Two of these stand in the body frame of a reception robot, 97 mm to each side of its middle, and carry a heavy touch screen. Each runs from a level steel foot plate, which has an 8 mm vent hole under the tube, to the underside of a level steel shoulder plate 873 mm higher. A flat steel screen plate, leaning back 10 degrees from the vertical, must lie against its front over most of its height. A visitor may press on the screen's upper edge with 100 N, so count on 50 N square to the upright at its top, with no help from the rest of the frame. It stands indoors, behind covers. 400 are needed a year.

The screen plate needs a long flat face at 10 degrees, and both end plates are level. A square tube cut at 10 degrees at each end, the cuts parallel, gives all three seats without a bracket. The top seat needs a change to the shoulder plate: its front edge lies 3 mm behind the tube's front face, so the front wall has no plate over it and a slit of 0.9 mm opens into the tube. I ask the plate's designer to bring that edge 2 mm forward. It then covers half of the front wall and shuts the slit, and still clears the back of the screen by 3.3 mm; flush with the tube it would leave only 2.3, less than the tube's own 3. The weld fills the step of 1 mm that remains, and is ground flush with the tube, so that it too stays 3 mm clear of the screen. I take S235 tube, 25 x 25 x 2, because it is cheap, saws cleanly and welds to the steel plates.

Its length along the axis is 873 / cos 10° = 886.5 mm. Pressed at the top as a plain cantilever, it sees 50 × 886 = 44 N m. With a section modulus of about 1230 mm³ that makes 36 MPa, far below the 235 of the steel. The top would move about 3.6 mm, and less once the welded frame helps.

There are no holes in the tube: everything is fastened to the plates. The frame is powder coated after welding.

The part in FreeCAD (millimetres):

```python
"""Front upright, drawn with its axis along z and its front toward -y; the origin is the middle of the lower cut.
In the frame it leans back 10 degrees, which levels both cuts."""

import math
import FreeCAD as App
import Part
from FreeCAD import Vector

LEAN = 10  # degrees from the vertical, as the screen plate
DECK_Z = 267
DECK_T = 8
DECK = DECK_Z + DECK_T
TUBE = 25
TUBE_WALL = 2
FOOT_T = 8
SHELF_Z = 1156


def sin(a): return math.sin(math.radians(a))


def cos(a): return math.cos(math.radians(a))


FRAME_Z = DECK + FOOT_T
UPRIGHT_L = (SHELF_Z - FRAME_Z) / cos(LEAN)
length = UPRIGHT_L
mitre = LEAN


def rounded_bar(size, radius):
    bar = Part.makeBox(size, size, length + 20, Vector(-size / 2, -size / 2, -10))
    return bar.makeFillet(radius, [e for e in bar.Edges if e.BoundBox.ZLength > length])


tube = rounded_bar(TUBE, 3).cut(rounded_bar(TUBE - 2 * TUBE_WALL, 3 - TUBE_WALL))

# the space between the two mitre cuts, wider than the tube
rise = TUBE * sin(mitre) / cos(mitre)
side = Part.makePolygon([
    Vector(-TUBE, -TUBE, -rise),
    Vector(-TUBE, TUBE, rise),
    Vector(-TUBE, TUBE, length + rise),
    Vector(-TUBE, -TUBE, length - rise),
    Vector(-TUBE, -TUBE, -rise),
])
between_cuts = Part.Face(side).extrude(Vector(2 * TUBE, 0, 0))

result = tube.common(between_cuts)
Part.show(result)
```
